The red buffer beam closes the front of a model locomotive's frame and carries two buffers and the shunter's steps. x is measured from the third axle (forward is negative), z from the flange bottoms.

- The beam's front face is at x = -33.9.
- Frame: 6 mm wide and front end at x = -32.95 at its foot, z = 3.7, from where sides and end lean in 1°; top at z = 8, with one 1.2 mm hole down into it at x = -30.9.
- Behind it, the cylinder block starts at x = -29.6. Above it, the body's running board lies at z = 9.
- Buffers have 0.73 mm knurled stems, 2 mm long, at y = ±5.5, z = 7.45. Their shoulders seat 3.3 mm ahead of the front face.
- The coupler below rises to z = 5.6 as it passes the beam.
- It must stay square when the buffers are knocked, and come ready coloured.
- 10,000 a year.

One hole in the frame has to hold the beam, so a 1.28 mm peg is pressed into it 0.08 mm tight. A peg alone would let the beam turn, so its plate stands only about 0.1 mm ahead of the frame's end, and cheeks lie about 0.1 mm from the frame's sides.

Red nylon is tough enough for thin steps and for press fits, and needs no paint. It is injection moulded, with slides for the buffer sleeves.

The beam is a plate 15 mm wide and 0.9 mm thick, with its lower edge at z = 5.9, so the lifted coupler passes under. A shelf 1 mm thick runs back over the frame, fills the space below the running board and stops 0.1 mm short of the cylinders.

Each buffer sleeve is 1.9 mm across with a 0.7 mm bore, which leaves a 0.6 mm wall round the stem. The bore is 0.1 mm deeper than the stem, so the buffer seats on its shoulder.

The model, in OpenSCAD:

```openscad
// Front beam.

$fn = 96;

SIDES = [-1, 1];  // the right-hand side, +y, repeats the left
GAP = 0.05;  // between pieces that lie side by side
TIGHT = 0.08;
MIDDLE = 1.1;  // midway between the buffer beams
END = 35;  // from there to their faces
FRONT = MIDDLE - END;
FRAME_Y = 3;
NOSE_Z = 8;
PEG_HOLE = 1.2;
BEAM_PEG_X = -30.9;
BEAM_T = 0.9;
BEAM_Z = 5.9;
BUFFER_Y = 5.5;
BUFFER_Z = 7.45;
SLEEVE_D = 1.9;  // a full wall round the buffer's stem
SLEEVE_L = 3.3;
BUFFER_STEM = 0.7;
BUFFER_DEEP = 2;
CYLINDER_X = [-29.6, -24.1];
BOARD_Z = 9;

rear = CYLINDER_X[0] - 0.1;
eps = 0.01;  // overlap between joined pieces

// A block between two values on each axis.
module block(x, y, z) {
    translate([x[0], min(y), z[0]])
        cube([x[1] - x[0], max(y) - min(y), z[1] - z[0]]);
}

// An upright peg with a lead-in, pointing down.
module peg(at, d, length) {
    translate(at)
        rotate_extrude()
            polygon([
                [0, eps], [d / 2, eps], [d / 2, 0.15 - length],
                [d / 2 - 0.1, -length], [0, -length]
            ]);
}

module buffer_sleeve(x, y) {
    r = SLEEVE_D / 2;
    bore = BUFFER_STEM / 2;
    bottom = SLEEVE_L - BUFFER_DEEP - 0.1;
    translate([x, y, BUFFER_Z])
        rotate([0, 90, 0])
            rotate_extrude()
                polygon([
                    [0, eps], [r + 0.2, eps], [r + 0.2, -0.3], [r + 0.05, -0.4],
                    [r, -SLEEVE_L], [bore, -SLEEVE_L], [bore, -bottom], [0, -bottom]
                ]);
}

module steps(side) {
    translate([0, max(side * 6.3, side * 7.5), 0])
        rotate([90, 0, 0])
            linear_extrude(height = 7.5 - 6.3)
                polygon([
                    [FRONT + 0.8, 6], [FRONT + 0.8, 3],
                    [FRONT - 1.4, 3.2], [FRONT - 1.4, 3.6], [FRONT, 3.65],
                    [FRONT, 5], [FRONT - 1.3, 5.1], [FRONT - 1.3, 5.5],
                    [FRONT, 5.55], [FRONT, 6]
                ]);
}

module beam() {
    union() {
        block([FRONT, FRONT + BEAM_T], [-7.5, 7.5], [BEAM_Z, BOARD_Z]);
        block([FRONT, rear], [-6.2, 6.2], [NOSE_Z, BOARD_Z]);
        for (side = SIDES) {
            block([FRONT + 0.1, rear], [side * (FRAME_Y + GAP), side * 3.9], [BEAM_Z, BOARD_Z]);
            steps(side);  // shunter's steps
            block([FRONT - 0.7, FRONT + eps],
                  [side * (BUFFER_Y - 0.4), side * (BUFFER_Y + 0.4)],
                  [BUFFER_Z + 0.8, BOARD_Z - 0.2]);  // lamp iron
            buffer_sleeve(FRONT, side * BUFFER_Y);
        }
        peg([BEAM_PEG_X, 0, NOSE_Z], PEG_HOLE + TIGHT, 1.2);  // pressed into the chassis
    }
}

beam();
```
